Water and dirt enter a pool robot through two slots in its bottom lid. Each needs a frame that forms the passage and the seat of a flap valve. Heights are from the lid's underside; the slot's centre is the datum.

- Two frames together pass 19 m³/h, at about 1 m/s or less.
- The lid is 2.5 mm thick. Its opening runs from −15.3 to +17.3 mm across and ±58.8 mm along, with a 0.7 mm chamfer round its lower edge. At each end a slit, from 61 to 63 mm, leaves a narrow strip that can spring; the slits must be covered.
- The flap lies shut on a seat 18 mm up. It swings 60° on 2 mm pins, whose axis is 14.5 mm across and 21.5 mm up.
- The floor is 24 mm below the lid; leave at least 15 mm for dirt.
- It is fitted from below, without tools.
- Chlorinated water; 8,000 a year.

A slot of 26 × 113 mm gives 2,940 mm², so half of 19 m³/h passes at 0.9 m/s. The throat stands up through the lid, and its rim, 18 mm up, is the flap's seat.

Below the lid a flange of 41 × 137 mm covers the opening and the slits. It is 4 mm deep and leaves 20 mm to the floor. At each end a barb overlaps the lid's edge by 0.5 mm. Its long slope pushes the springy strip aside as the frame goes in, and the strip then snaps back under it. Suction only presses the flange harder against the lid.

Two ears carry the hinge pins in 2.2 mm holes. I mould the frame in ABS, parted over the flange, with a slide at each end for barb and hole. Upright, the ears' inner faces, up to 24.5 mm high, would drag on the steel between them. So the ears taper by 0.5° a side, from 2 mm thick at the foot to 1.6 mm at the top.

The part in CadQuery (millimetres):

```python
"""Inlet frame. z = 0 is the pool floor; the lid's underside is at TUB_Z."""

import cadquery as cq

WALL = 2.5
DRAFT = 0.6  # degrees, on the throat's walls
RIB_BLEND = 1
TUB_Z = 24
INLET_SLOT = (26, 113)
INLET_FRAME = (41, 137)
INLET_Z = (20, 42)
VALVE_HINGE = (14.5, 45.5)


def slab(width, length, z0, z1, corner, draft=DRAFT):
    """A block with round corners that has its size at z0 and narrows towards z1."""
    outline = cq.Sketch().rect(width, length).vertices().fillet(corner)
    return cq.Workplane("XY", origin=(0, 0, z0)).placeSketch(outline).extrude(z1 - z0, taper=draft)


def make_inlet_frame():
    """Clips into the lid from below; its throat is the valve's seat."""
    (w, l), (fw, fl), (z0, z1) = INLET_SLOT, INLET_FRAME, INLET_Z
    x, z = VALVE_HINGE

    frame = slab(fw, fl, TUB_Z, z0, 1, 2).union(slab(w + 4.4, l + 4.4, TUB_Z, z1, 2))

    # The inside corner where the throat meets the flange
    frame = frame.edges(
        cq.selectors.BoxSelector(
            (-w / 2 - 3, -l / 2 - 3, TUB_Z - 0.1), (w / 2 + 3, l / 2 + 3, TUB_Z + 0.1)
        )
    ).fillet(RIB_BLEND)

    for s in (1, -1):
        ear = (
            cq.Workplane("XY", origin=(x - 1.65, s * (l / 2 + 1.1), TUB_Z))
            .rect(8.7, 2)
            .extrude(z + 3 - TUB_Z, taper=0.5)
        )  # frees the steel between the ears
        clip = (
            cq.Workplane("YZ", origin=(-6, 0, 0))
            .polyline(
                [
                    (s * (l / 2 + 1), TUB_Z + WALL + 0.05),
                    (s * (l / 2 + 2.8), TUB_Z + WALL + 0.05),
                    (s * (l / 2 + 2.8), TUB_Z + 3.2),
                    (s * (l / 2 + 1), TUB_Z + 9),
                ]
            )
            .close()
            .extrude(10)
        )
        frame = frame.union(ear).union(clip)

    throat = slab(w, l, z0, z1 + 0.01, RIB_BLEND)
    hinge = cq.Workplane("XZ").moveTo(x, z).circle(2.2 / 2).extrude(l, both=True)
    return frame.cut(throat).cut(hinge)


result = make_inlet_frame()
```
